A finger has to shove each cut soap slice sideways, past the stop that the bar was pushed against. It moves 40 mm on a carrier.

With the carrier drawn back, measure ahead from the carrier's rear face, up from the bed, and towards the blade from the carrier's side face.

The side face is 15 mm long and runs from 1 to 60 mm up. It has M4 threads 7.5 mm ahead, at 23 and 50 mm up. The slice's near edge is 57 mm ahead, and the finger must wait behind it. The stop's far side is 94.5 mm ahead, and the slice must end up past it. The blade's face is 12 mm from the side face and may bend 1.5 mm this way. A cover hangs 62 mm over the bed.

For slices of 26 mm and more, a pad is screwed to the stop side with two M4, 24 mm ahead, at 11 and 31 mm up. Thinner ones, from 14 mm, meet the finger alone. The stall force is 241 N; soap is damp and alkaline.

Length is settled within 2.5 mm: the tip must rest short of 57 mm and, 40 mm later, be past 94.5. At 56 mm it waits 1 mm behind the slice and finishes 1.5 mm beyond the stop.

Of the 12 mm beside the blade I use 10, which leaves 2 mm for a blade that bends 1.5. A 10 mm tip also covers the middle of slices from 14 to 24 mm, 7 to 12 mm from the blade, so they don't turn.

The finger is as high as the carrier, 59 mm, so it backs a slice over its full height and passes 2 mm under the cover.

I mill it from 6061-T6 and anodise it, since it touches soap. The two fixing screws sit in 4.5 mm deep counterbores, with their heads below the blade side. Two M4 threads go right through for the pad.

CAD program (CadQuery, mm):

```python
"""Pusher finger. Lies on the face that meets the carrier (SHOE in the names below); its end at x = 0 pushes the slice.

x runs back from the tip, y up from the lower edge, which is 1 over the bed, and z towards the blade.
"""

import cadquery as cq

CLEARANCE = {3: 3.4, 4: 4.5, 6: 6.6, 8: 9}
COUNTERBORE = {4: (8, 4.5), 6: (11, 6.5)}  # diameter, depth
EDGE = 0.5  # chamfer round the faces of milled plates
LEAD_IN = 0.3  # chamfer at the mouths of tapped and reamed holes
BED = 15  # the base's thickness, and so the height of the bed
SHOE_Z = BED + 1
SHOE_H = 59
SHOE_T = 15
FINGER_L, FINGER_T = 56, 10  # its tip rests 1 behind the slice's near edge and ends 1.5 past the stop
FINGER_SCREWS = (38, 65)  # heights above the base's underside
PAD_L = FINGER_L - SHOE_T
PAD_SCREWS = [(PAD_L - 9, up) for up in (10, 30)]  # from the finger's tip and its lower edge
BELOW = cq.Workplane("YX")  # looks along -z, with its x along the part's y
ABOVE = cq.Workplane("XY", origin=(0, 0, FINGER_T))

FINGER_SUNK = [(FINGER_L - SHOE_T / 2, z - SHOE_Z) for z in FINGER_SCREWS]
FINGER_M4 = [(up, back) for back, up in PAD_SCREWS]

finger = (
    cq.Workplane("XY")
    .box(FINGER_L, SHOE_H, FINGER_T, centered=False)
    .faces("|Z")
    .edges()
    .chamfer(EDGE)
    .copyWorkplane(ABOVE)
    .pushPoints(FINGER_SUNK)
    .cboreHole(CLEARANCE[4], *COUNTERBORE[4])
    .copyWorkplane(BELOW)
    .pushPoints(FINGER_M4)
    .cskHole(4, 4 + 2 * LEAD_IN, 90)
)

result = finger
```
